Carry a small magnet on the end of a slowly turning shaft, in front of an angle sensor chip.

The shaft ends in a stub, 5.96 mm in diameter and 8 mm long, behind a 9.99 mm shoulder. Take the shoulder as datum. A 1.98 mm hole crosses the stub at 4 mm and grips a pin 2 mm in diameter and 10 mm long.

The magnet is a disc, 9 x 2.5 mm, magnetised across its diameter. Its outer face must lie 14 mm from the shoulder, on the axis. The chip's case begins 2.8 mm beyond it. Round the axis there is room for 18 mm.

The magnet must never turn or creep on the shaft, since that would falsify the rudder's position, and its field must not be drained away. There is vibration but hardly any torque. The place is dry, up to 75 °C. We make 300 units a year, with one in each.

Steel round the magnet would lead its field from pole to pole past the chip. Brass is not magnetic and turns cleanly, so the holder is turned from C360 bar.

It is 12 mm in diameter and 14 mm long, so its end is the magnet's face. A pocket 9.1 x 2.5 takes the disc flush, with 0.05 mm all round for adhesive and a 1.45 mm wall outside.

The 6 mm bore leaves 0.02 mm a side on the stub, a thin glue line that keeps the magnet centred. Bore and pocket are cut in one chucking, so they share an axis.

Glue alone could let go unseen, so the pin crosses the holder's joint at 4 mm; the magnet itself has only its glue, which is to be tested. The holder's cross hole is 2.4 mm, wide enough to line up with the stub's tight hole; the adhesive fills the play. The pin is shorter than the holder's diameter and does not stand out.

CAD program (OpenSCAD, mm):

```openscad
// Magnet holder.

$fn = 96;

EDGE_BREAK = 0.3;
LEAD_IN = 0.5;
MAGNET_D = 9;
MAGNET_T = 2.5;
MAGNET_PLAY = 0.1;
HOLDER_D = 12;
HOLDER_L = 14;
STUB_D = 6;
STUB_L = 8;
PIN_AT = STUB_L / 2;
PIN_HOLE = 2.4;

eps = 0.01;

// Half the section of a ring on z = 0 with its four edges broken.
module ring_section(bore, outside, length, edge = EDGE_BREAK) {
    r1 = bore / 2;
    r2 = outside / 2;
    polygon([
        [r1 + edge, 0], [r2 - edge, 0],
        [r2, edge], [r2, length - edge],
        [r2 - edge, length], [r1 + edge, length],
        [r1, length - edge], [r1, edge]
    ]);
}

// Pocket for the magnet, open at the top, with its rim broken.
module magnet_pocket() {
    r = (MAGNET_D + MAGNET_PLAY) / 2;
    translate([0, 0, HOLDER_L - MAGNET_T])
        cylinder(r = r, h = MAGNET_T + eps);
    translate([0, 0, HOLDER_L - EDGE_BREAK])
        cylinder(r1 = r, r2 = r + EDGE_BREAK + eps, h = EDGE_BREAK + eps);
}

difference() {
    rotate_extrude()
        ring_section(STUB_D, HOLDER_D, HOLDER_L, LEAD_IN);
    magnet_pocket();
    translate([0, 0, PIN_AT])
        rotate([90, 0, 0])
            cylinder(d = PIN_HOLE, h = 2 * HOLDER_D, center = true);
}
```
